- Upright plate at a robot's front that holds the servo on which the sensor head tilts, 36° up and 15° down.
- Datum: the servo's shaft. The floor plate's top is 40 mm below it, the deck's underside 22 mm above.
- Servo: case 12 mm wide, from 6 mm above to 16.4 mm below the shaft; M2 ear holes 8.8 mm above and 19.2 mm below. It is fitted with its lead on.
- Floor plate: slot 6.3 x 5.3 mm, 26 mm behind; M3 screw from below, 0.8 mm ahead.
- Deck: slot 9.3 x 5.3 mm, 15.5 mm behind.
- A sensor board lies on the floor plate from 5.5 to 19.5 mm behind, with parts on top.
- The head's lower tie bar, 6.4 mm across, swings at 25 mm radius over the shaft, to 1.4 mm behind it.
- The head's sonar board swings toward the plate's front edge. At 15° down its lower edge is 8.4 mm ahead of the shaft and 37 mm below it; the parts on its back are 11.1 mm ahead at 21 mm below, and 8.8 mm ahead at 30 mm below.
- Leads of head and floor sensor cross the plate's plane.
- Torque: 0.18 N m at stall. 3,000 a year.

Stall torque puts 0.18 / 0.028 = 6.4 N on each ear screw. 5 mm acrylic takes that easily and is cut by laser. Cast sheet of this gauge may be up to 5.9 mm thick, too much for the 5.3 mm slots, so each batch is measured before cutting, and THICK and the slots are set to it.

The servo's seat is open to the front. A closed window would have to pass the lead and plug first; here the servo slides in with its lead on, and its ears are screwed above and below the opening.

The plate stands between floor and deck. A tab enters each, and an M3 screw with a trapped nut pulls the front foot down almost under the shaft. Between the feet an arch 16 mm long and 8 mm high bridges the sensor board.

The top edge drops from the deck to 10 mm above the shaft at the front, because the head's tie bar swings back over it at full upward tilt. With a level top the two would meet.

The front edge lies 9.5 mm ahead of the shaft down to 21 mm below it, and then steps back to 6.7 mm, because the sonar board swings in there at full downward tilt. That leaves 1.6 mm at the nose and 1.7 mm at the foot.

Behind the servo a window 10 x 30 mm lets the leads through, with rounded corners so that no crack starts there.

The model, in CadQuery:

```python
"""Head bracket, seen from the side: x runs to the robot's rear, y up from the ground. The servo's shaft lies at (-60, 55)."""

import cadquery as cq

THICK = 5
LEAD_IN = 0.8  # at the tip of each tab
M2_HOLE = 2.2
M3_HOLE_THICK = 3.6  # in 5 mm sheet
NUT_POCKET = (2.6, 5.7)  # T-slot for an ISO 4032 M3 nut
FLOOR_Z, DECK_Z = 10, 77  # undersides
FLOOR_TOP = FLOOR_Z + THICK
NUT_AT, T_SLOT_L = 3.4, 8  # T-slots for an M3x12 through 5 mm
SHORT_TAB = 6
LINE_BOARD = (50, 14)
LINE_Y = -47.5
SERVO_L = 22.4
SERVO_W = 12
EAR_PITCH = 28
SERVO_AX = 6
SERVO_MID = SERVO_AX - SERVO_L / 2
EAR_XS = (SERVO_MID - EAR_PITCH / 2, SERVO_MID + EAR_PITCH / 2)
SERVO_WINDOW = (23, 12.5)
HEAD_Y, HEAD_Z = -60, 55  # tilt axis
BRACKET_NOSE, BRACKET_FRONT, BRACKET_REAR, BRACKET_SCREW_Y, BRACKET_TAB_Y, BRACKET_TOP_TAB = -69.5, -66.7, -31, -60.8, -34, (-44.5, 9)
LEAD_WINDOW, LEAD_WINDOW_Y, LEAD_WINDOW_Z = (10, 30), -42, 52


def plane_at(at, angle):
    return cq.Workplane("XY", origin=(at[0], at[1], 0)).transformed(rotate=(0, 0, angle))


def tab(at, angle, width, length):
    """From an edge outward."""
    half = [(0, width / 2), (length - LEAD_IN, width / 2), (length, width / 2 - LEAD_IN)]
    return plane_at(at, angle).polyline(half + [(x, -y) for x, y in half[::-1]]).close().extrude(THICK)


def t_slot(at, angle, width):
    """Screw channel and nut pocket, from an edge inward."""
    return (
        plane_at(at, angle)
        .moveTo((T_SLOT_L - 1) / 2, 0)
        .rect(T_SLOT_L + 1, width)
        .extrude(THICK)
        .moveTo(NUT_AT + NUT_POCKET[0] / 2, 0)
        .rect(*NUT_POCKET)
        .extrude(THICK)
    )


def servo_seat(at, angle):
    """Window and ear holes of a servo whose shaft lies at that place."""
    return (
        plane_at(at, angle)
        .moveTo(SERVO_MID, 0)
        .rect(*SERVO_WINDOW)
        .extrude(THICK)
        .pushPoints([(x, 0) for x in EAR_XS])
        .circle(M2_HOLE / 2)
        .extrude(THICK)
    )


arch = (LINE_Y - LINE_BOARD[1] / 2 - 1, LINE_Y + LINE_BOARD[1] / 2 + 1)
tab_y, tab_l = BRACKET_TOP_TAB

# open to the front, so that the servo slides in with its lead on
servo_entry = (
    cq.Workplane("XY")
    .moveTo(BRACKET_NOSE, HEAD_Z + SERVO_MID)
    .rect(SERVO_W, SERVO_WINDOW[0])
    .extrude(THICK)
)

# way for the leads
lead_window = (
    cq.Workplane("XY")
    .moveTo(LEAD_WINDOW_Y, LEAD_WINDOW_Z)
    .rect(*LEAD_WINDOW)
    .extrude(THICK)
    .edges("|Z")
    .fillet(3)
)

bracket = (
    cq.Workplane("XY")
    .polyline([(BRACKET_FRONT, FLOOR_TOP), (arch[0], FLOOR_TOP), (arch[0], 23), (arch[1], 23), (arch[1], FLOOR_TOP), (BRACKET_REAR, FLOOR_TOP),
               (BRACKET_REAR, DECK_Z), (-52, DECK_Z), (-55, 72), (-66, 68.5), (BRACKET_NOSE, 65), (BRACKET_NOSE, 34), (BRACKET_FRONT, 27)])
    .close()
    .extrude(THICK)
    .edges("|Z")
    .edges(cq.selectors.BoxSelector((arch[0] - 1, 22, -1), (arch[1] + 1, 24, THICK + 1)))
    .fillet(2)
    .union(tab((BRACKET_TAB_Y, FLOOR_TOP), -90, SHORT_TAB, THICK))
    .union(tab((tab_y, DECK_Z), 90, tab_l, THICK))
    .cut(t_slot((BRACKET_SCREW_Y, FLOOR_TOP), 90, M3_HOLE_THICK))
    .cut(servo_seat((HEAD_Y, HEAD_Z), 90))
    .cut(servo_entry)
    .cut(lead_window)
)

result = bracket
```
